A plastic frame covers the openings round the breaker of a garage battery. Between the frame and the painted steel floor beneath it, this part keeps out water jets and dust to IP65.

- Datum: breaker's centre on the floor, x across, y up.
- Openings to enclose: a window 46 x 55 mm, and four 10 mm holes at (±34, ±13.5).
- The frame's flat underside is 96 x 92 mm. Stops hold it 1.3 mm above the floor.
- The stops are 8 mm wide, round screws at (-40, ±29.5) and (40, ±39). The screws' threads are closed at the back, so they may lie outside the seal.
- A slot through the frame, open to the weather, runs from x = -48.2 to -45 and is 17 mm high.
- The frame comes off for work at the four holes, and the seal has to come away with it undamaged.
- Quantity: 10,000 a year.

The seal must pass outside the 10 mm holes but inside the weather slot, which leaves 6 mm between x = -45 and -39. The band is therefore 5 mm wide, with 0.5 mm to spare on each side.

A plain rectangle round all the openings would run into the screws' stops at x = -40. The outline is a cross instead: inside, 54 x 74 mm round the window joined with 79 x 38 mm round the holes. Its corners are rounded to 6 mm.

The stops set the gap, so the thickness sets the squeeze: 2 mm pressed to 1.3 mm is 0.7 / 2 = 35%, however hard the screws are turned.

Closed-cell EPDM foam takes up no water. The piece is flat, so a steel-rule die cuts it from self-adhesive sheet. It is stuck to the frame and lifts off with it.

The part in CadQuery (millimetres):

```python
"""Flap gasket. A narrow band under the frame."""

import cadquery as cq

BREAKER_W = 54
CLAMP_X = 34
CLAMP_ACCESS = 10
FLAP_W = 64
FLAP_H = 84
FLAP_R = 6
FLAP_GASKET_W = 5
FLAP_GASKET_T = 2


def breaker_openings(grow):
    """A plate round the breaker's window and the holes over its terminal screws."""
    window = cq.Workplane("XY").rect(
        FLAP_W + 2 * (grow - FLAP_GASKET_W), FLAP_H + 2 * (grow - FLAP_GASKET_W)
    ).extrude(FLAP_GASKET_T)
    terminals = cq.Workplane("XY").rect(
        2 * (CLAMP_X + grow) + CLAMP_ACCESS + 1, BREAKER_W / 2 + 2 * grow + CLAMP_ACCESS + 1
    ).extrude(FLAP_GASKET_T)
    return window.union(terminals).edges("|Z").fillet(FLAP_R)


gasket = breaker_openings(FLAP_GASKET_W).cut(breaker_openings(0))

result = gasket
```
